On top of each rear motor pod of a survey drone, a satellite antenna with a 44 mm round base, 18 g, needs a platform that also locates its weather cap; with two pods per aircraft, that makes 1,200 a year. Taking the pod's rim as z = 0 and its axis as centre, the pod is open, 44.1 mm across inside, with holes for 2.2 mm screws 5 mm below the rim on two opposite sides, at right angles to the arm. The cap is 53 mm across inside at its base, leans inward 6° and is centred 4 mm outboard of the pod, and the antenna's thin cable drops through the middle into the pod.

The load is only a light antenna, so the piece can be thin. I mould it in PC-ABS as a 2.5 mm disc with lugs underneath.

The disc is 52.7 mm across, offset 4 mm like the cap, and its edge leans 6° to match. That centres the cap and leaves 0.3 mm on the diameter for adhesive. An 8 mm hole passes the cable.

Three lugs, 5 mm thick and 10 mm long, reach into the pod on a 43.4 mm circle, a loose fit in its 44.1 mm opening. Two of them stand opposite each other and take the screws. Their 1.8 mm pilot holes run sideways, so they are drilled in a jig after moulding. The mould then opens straight, without slides, which suits such a small piece.

The part in OpenSCAD (millimetres):

```openscad
// Antenna seat.

$fn = 96;

PIN_DRAFT = 0.6;
GLUE = 0.3;  // play of a bonded seat, on the diameter
PILOT = 1.8;  // hole for a thread-forming 2.2 screw
POD_D = 48;
POD_TOP = 27;
CAP_SCREW_Z = 22;
LUG_R = 21.7;
LUG_L = 10;
LUG_T = 5;
DOME_D = 57;
DOME_X = 4;
DOME_TAPER = 6;
CAP_WALL = 2;
SEAT_T = 2.5;
eps = 0.01;

// Drafted section of a lug from a to b, with its root sunk into the seat
module lug_profile(a, b) {
    draft = LUG_L * tan(PIN_DRAFT);
    polygon([
        [a, eps],
        [a, 0],
        [a + draft, -LUG_L],
        [b - draft, -LUG_L],
        [b, 0],
        [b, eps]
    ]);
}

module cap_lugs() {
    // Three lugs enter the pod, and two of them take its screws
    difference() {
        intersection() {
            rotate_extrude()
                lug_profile(LUG_R - LUG_T, LUG_R);
            union() {
                rotate([90, 0, 0])
                    linear_extrude(height = POD_D, center = true)
                        lug_profile(-6, 6);
                rotate([90, 0, -90])
                    linear_extrude(height = POD_D)
                        lug_profile(-6, 6);
            }
        }
        translate([0, 0, CAP_SCREW_Z - POD_TOP])
            rotate([90, 0, 0])
                cylinder(h = POD_D, d = PILOT, center = true);
    }
}

module antenna_seat() {
    seat_r = DOME_D / 2 - CAP_WALL - GLUE / 2;
    difference() {
        translate([DOME_X, 0, 0])
            cylinder(h = SEAT_T, r1 = seat_r, r2 = seat_r - SEAT_T * tan(DOME_TAPER));
        translate([0, 0, -eps])
            cylinder(h = SEAT_T + 2 * eps, d = 8);
    }
    cap_lugs();
}

antenna_seat();
```
